The dirty-water tank of a floor scrubber needs a lid that staff open every night to rinse it. The tank's top is a flat seat, 264 mm long, sloping at 25°. Measure x down the slope from its upper edge, y to the left and z square off the seat. The tank's body rises past both ends of the seat: upright at x 0, square to the seat at x 264.

The opening is 170 × 200 mm, its corners rounded by 40 mm, centred at x 128, y 0. Its seal stands 10.5 mm high and should be squeezed to 7. The tank's float valve stands up through the opening to z 4.3, at x 154, y 0, and the lid must stay clear of it. The hinge lies along the left, with its axis at y 219, z 3.5. Its leaf lies against your underside, with M5 screws at x 145 and 205, y 187. A check wire with an M8 eye at x 240, y −90 stops the lid at 110°.

The lid's outside must carry on the tank's curved surface, which is given. Suction reaches 0.15 bar, or 510 N over the opening. We make 200 a year.

The outside is curved both ways and the underside must be flat and stiff. A hollow body does both, and at 200 a year rotational moulding in HDPE gives one with a cheap mould.

The wall is 4 mm. The crown stands a good 100 mm above the flat part of the underside, so the skins brace each other round the rim. Over the opening the underside alone takes the 510 N; its sag is to be tested. With clamped edges and a modulus of 800 MPa, a flat underside already comes to 0.018 × 0.015 × 170⁴ / (800 × 4³) = 4.4 mm in the middle, and about 3.6 mm over the float valve, which would stand only 2.7 mm below. It would press on the valve. So the underside is raised by 15 mm inside the seal, over 160 × 190 mm with corners rounded by 35 mm, and the seal still lies on the flat all round. That leaves 17.7 mm over the valve. Even if the edges could tilt freely, the sag would come to 0.06 × 0.015 × 170⁴ / (800 × 4³) = 14.7 mm, which still clears it.

The flat part of the underside lies 7 mm above the seat. That squeezes the seal by a third and leaves room for the two folded hinge leaves. The underside runs from about x 2 to 258, just short of the seat's ends, so the lid doesn't rub on the tank as it opens. The upper end rises upright like the tank beside it, and reaches back to about x −30 at the crown. Its rim is rounded by 4 mm.

Screws would pull out of a thin wall. Two M5 brass inserts for the hinge and one M8 for the check wire therefore sit in blind bosses moulded with the wall, and no water gets into the hollow.

A closed hollow must breathe in the mould, or the underside warps as it cools. It does so through an 8 mm hole in the underside, outside the seal at x 128, y −150, which is plugged flush once the lid is cold.

The part in FreeCAD (millimetres):

```python
"""Lid, where it sits on the machine: x forward, y to the left, z up from the floor under the drive axle. SEAT is the brief's datum."""

import math
import FreeCAD as App
import Part
from FreeCAD import Vector

HALF, WAIST, DRAFT = 280, 560, 1  # half width, height of the widest line, mould draft
NOSE_FROM, NOSE, TAIL = 60, 494, 70
CROWN = [(-400, 1012), (-300, 1012), (-180, 1000), (-33, 966), (115, 896), (265, 804), (390, 728), (500, 676)]  # x, z
BACK = [(600, -372), (710, -372), (820, -345), (905, -314), (1010, -298)]  # z, x where the tail begins to round
COVER_WALL = 4
SEAT_AT, SEAT_TILT, SEAT_LONG = (-188, 0, 913), 25, 264
LEAF, LEAF_HOLE, HINGE_PITCH = 3.5, 32, 60  # hinge: leaf thickness, axis to screws, screw spacing
LID_HINGE_AT, LID_HINGE_Y = (175,), 219  # on the seat
INSERTS = {5: (7, 9), 8: (11, 13)}  # brass inserts by their thread: diameter of the moulded pocket, length
LID_LEAF_SCREWS = [(x + d, LID_HINGE_Y - LEAF_HOLE) for x in LID_HINGE_AT for d in (-HINGE_PITCH / 2, HINGE_PITCH / 2)]
STAY_ALONG = 240
STAY_Y = (-60, -90)
MOUTH_AT = 128  # middle of the tank's opening, on the seat
RECESS, RECESS_HIGH = (160, 190, 35), 15  # the underside is raised inside the seal, clear of the float valve: length, width, corner; height
VENT_AT, VENT_D = (128, -150), 8  # the hollow breathes here in the mould; plugged flush once the lid is cold


def outline(points):
    """A face through (x, y) or (x, y, corner radius)."""
    corners = []
    for k, (x, y, *radius) in enumerate(points):
        p = Vector(x, y, 0)
        if not radius:
            corners.append((p,))
            continue
        r = radius[0]
        before, after = points[k - 1], points[(k + 1) % len(points)]
        a = (Vector(before[0], before[1], 0) - p).normalize()
        b = (Vector(after[0], after[1], 0) - p).normalize()
        half = a.getAngle(b) / 2
        middle = p + (a + b).normalize() * (r / math.sin(half) - r)
        corners.append((p + a * (r / math.tan(half)), middle, p + b * (r / math.tan(half))))
    edges = []
    for corner, following in zip(corners, corners[1:] + corners[:1]):
        if len(corner) == 3:
            edges.append(Part.Arc(*corner).toShape())
        edges.append(Part.makeLine(corner[-1], following[0]))
    return Part.Face(Part.Wire(edges))


def oblong(x0, x1, y0, y1, r):
    return [(x, y, r) for x, y in ((x0, y0), (x1, y0), (x1, y1), (x0, y1))]


def loft_between(low, z0, high, z1):
    return Part.makeLoft([outline(points).translated(Vector(0, 0, z)).OuterWire for points, z in ((low, z0), (high, z1))], True, True)


def lean(height):
    return height * math.tan(math.radians(DRAFT))


def on(at, z, spots=((0, 0),), flip=False):
    """Places on a plane, z over it; flipped, they face the other way."""
    return [at * App.Placement(Vector(x, y, z), App.Rotation(Vector(1, 0, 0), 180 * flip)) for x, y in spots]


SIDE = App.Placement(Vector(0, 0, 0), App.Rotation(Vector(1, 0, 0), 90))
SEAT = App.Placement(Vector(*SEAT_AT), App.Rotation(Vector(0, 1, 0), SEAT_TILT))  # the lid's seat, x down its slope
LID_SOLE = SEAT * App.Placement(Vector(0, 0, 2 * LEAF), App.Rotation())
STAY_EYES = on(SEAT, 0, [(STAY_ALONG, STAY_Y[0])]) + on(LID_SOLE, 0, [(STAY_ALONG, STAY_Y[1])], True)
LID_INSERTS = {5: on(LID_SOLE, 0, LID_LEAF_SCREWS, True), 8: STAY_EYES[1:]}


def curve(rows, at):
    """Height of a smooth curve through the rows."""
    at = min(max(at, rows[0][0]), rows[-1][0])
    k = max(i for i in range(len(rows) - 1) if rows[i][0] <= at)
    rates = [0, *((b[1] - a[1]) / (b[0] - a[0]) for a, b in zip(rows, rows[1:]))]
    rates.append(rates[-1])
    p, q = (2 * a * b / (a + b) if a * b > 0 else 0 for a, b in (rates[k:k + 2], rates[k + 1:k + 3]))
    (x0, a), (x1, b) = rows[k:k + 2]
    t = (at - x0) / (x1 - x0)
    return a + (b - a) * t * t * (3 - 2 * t) + (x1 - x0) * t * (1 - t) * (p * (1 - t) - q * t)


def fullness(x, y, z):
    """1 on the styled surface: flanks, nose, crown and tail, blended as a superellipse."""
    draft = lean(max(WAIST - z, 0))
    flank, nose = abs(y) / (HALF - draft), max(x - NOSE_FROM, 0) / (NOSE - NOSE_FROM - draft)
    crown, tail = max(z - WAIST, 0) / (curve(CROWN, x) - WAIST), max(curve(BACK, z) - x, 0) / (TAIL - draft)
    return flank ** 2.3 + nose ** 3.4 + crown ** 2.1 + tail ** 2.5


def reach(start, way, wall):
    """How far it is from a point inside to the styled surface, less a wall."""
    near, far = 0, 1200
    for _ in range(18):
        mid = (near + far) / 2
        p = q = [s + mid * w for s, w in zip(start, way)]
        for _ in range(2 if wall else 0):
            normal = [fullness(*(v + 0.01 * (i == k) for i, v in enumerate(q))) - fullness(*q) for k in range(3)]
            q = [v + wall * n / (math.hypot(*normal) or 1) for v, n in zip(p, normal)]
        near, far = (mid, far) if fullness(*q) < 1 else (near, mid)
    return near


def spline(points, first, last):
    """A cubic spline through points one unit of parameter apart, with the given tangents at its ends."""
    poles = [points[0], points[0] + first * (1 / 3), *points[1:-1], points[-1] - last * (1 / 3), points[-1]]
    end = len(poles) - 3
    for _ in range(40):  # each sweep brings the inner poles closer to the curve through all points
        for k in range(2, end + 1):
            before, after = 1 / 4 if k == 2 else 1 / 6, 1 / 4 if k == end else 1 / 6
            poles[k] = (points[k - 1] - poles[k - 1] * before - poles[k + 1] * after) * (1 / (1 - before - after))
    knots = [float(i) for i in range(len(points))]
    bspline = Part.BSplineCurve()
    bspline.buildFromPolesMultsKnots(poles, [4] + [1] * (len(points) - 2) + [4], knots, False, 3)
    return bspline.toShape()


def skin(wall=0):
    """Left half of the one body from which tanks and lids are cut, lofted through sections that lie parallel to the lid's seat."""
    pole, steps = SEAT.multVec(Vector(SEAT_LONG / 2, 0, 0)), 40
    along, up = SEAT.Rotation.multVec(Vector(1, 0, 0)), SEAT.Rotation.multVec(Vector(0, 0, 1))
    top, sections = reach(tuple(pole), tuple(up), wall), []
    for k in range(38):
        mid = pole + up * (top - 0.3 - 0.7 * k * k) + along * (0.1 * k * k)
        front, rear = reach(tuple(mid), tuple(along), wall), reach(tuple(mid), [-v for v in along], wall)
        line = [mid + along * ((front - rear) / 2 + (front + rear) / 2 * math.cos(math.pi * i / steps)) for i in range(steps + 1)]
        wide = [0, *(reach(tuple(p), (0, 1, 0), wall) for p in line[1:-1]), 0]
        flank = spline([p + Vector(0, w, 0) for p, w in zip(line, wide)], Vector(0, wide[1], 0), Vector(0, -wide[-2], 0))
        sections.append(Part.Wire([flank, Part.makeLine(line[-1], line[0])]))
    return Part.makeLoft(sections, True, False, False, 8)


def cut_from_skin(side, wall, edge):
    """What of the body lies within a side view: its outside with a rounded rim, or the room behind a wall."""
    face = side.makeOffset2D(-wall) if wall else side
    block = face.translated(Vector(0, 0, -400)).extrude(Vector(0, 0, 800)).transformed(SIDE.toMatrix())
    half = skin(wall).common(block).Solids[0]
    if not wall:
        flank = max((f for f in half.Faces if isinstance(f.Surface, Part.BSplineSurface)), key=lambda f: f.BoundBox.YMax)
        half = half.makeFillet(edge, [e for e in flank.Edges if e.BoundBox.YMax > 60])
    return half.fuse(half.mirror(Vector(0, 0, 0), Vector(0, 1, 0))).removeSplitter().Solids[0]


def on_seat(along, over=0):
    p = SEAT.multVec(Vector(along, 0, over))
    return p.x, p.z


def lid_recess(wall=0):
    """The drafted core that raises the underside inside the seal; with a wall, also what forms over it."""
    (length, width, corner), top = RECESS, RECESS_HIGH + wall
    low, high = (oblong(MOUTH_AT - length / 2 - g, MOUTH_AT + length / 2 + g, -width / 2 - g, width / 2 + g, corner + g) for g in (wall + lean(1), wall - lean(top)))
    core = loft_between(low, -1, high, top)
    core = core.makeFillet(8 + wall, max(core.Faces, key=lambda f: f.CenterOfMass.z).Edges)
    return core.transformed(LID_SOLE.toMatrix())


def lid_body(wall=0):
    side = outline([(*on_seat(2, 2 * LEAF), 12), (*on_seat(SEAT_LONG - 6, 2 * LEAF), 8), on_seat(SEAT_LONG - 8, 260), (SEAT_AT[0] + 6, 1040)])
    return cut_from_skin(side, wall, COVER_WALL).cut(lid_recess(wall)).Solids[0]


def core_pin(thread, cover=0, top=1):
    """The round-ended pin that moulds an insert's pocket; with a cover, the boss that forms over it."""
    d, long = INSERTS[thread]
    r = d / 2 + cover
    return [(0, top), (r, top), (r, 0.5 - long - r, r - 0.5), (0, 0.5 - long - r)]


def insert_pins(inserts, cover, top):
    pins = []
    for thread, places in inserts.items():
        profile = outline(core_pin(thread, cover, top)).transformed(SIDE.toMatrix())
        pin = profile.revolve(Vector(0, 0, 0), Vector(0, 0, 1), 360)
        pins += [pin.transformed(place.toMatrix()) for place in places]
    return pins


def insert_bosses(body, inserts, wall):
    """Each insert sits, over its whole length, in a blind boss that is moulded with the wall: none of them reaches the water."""
    body = body.multiFuse(insert_pins(inserts, wall + 0.2, -1)).removeSplitter()  # the hot pin gathers a little more powder
    for pin in insert_pins(inserts, 0, 1):
        body = body.cut(pin)
    return body


lid = lid_body().cut(lid_body(COVER_WALL))
lid = insert_bosses(lid, LID_INSERTS, COVER_WALL)
vent = Part.makeCylinder(VENT_D / 2, COVER_WALL + 2, Vector(*VENT_AT, -1))
lid = lid.cut(vent.transformed(LID_SOLE.toMatrix()))

result = lid
Part.show(result)
```
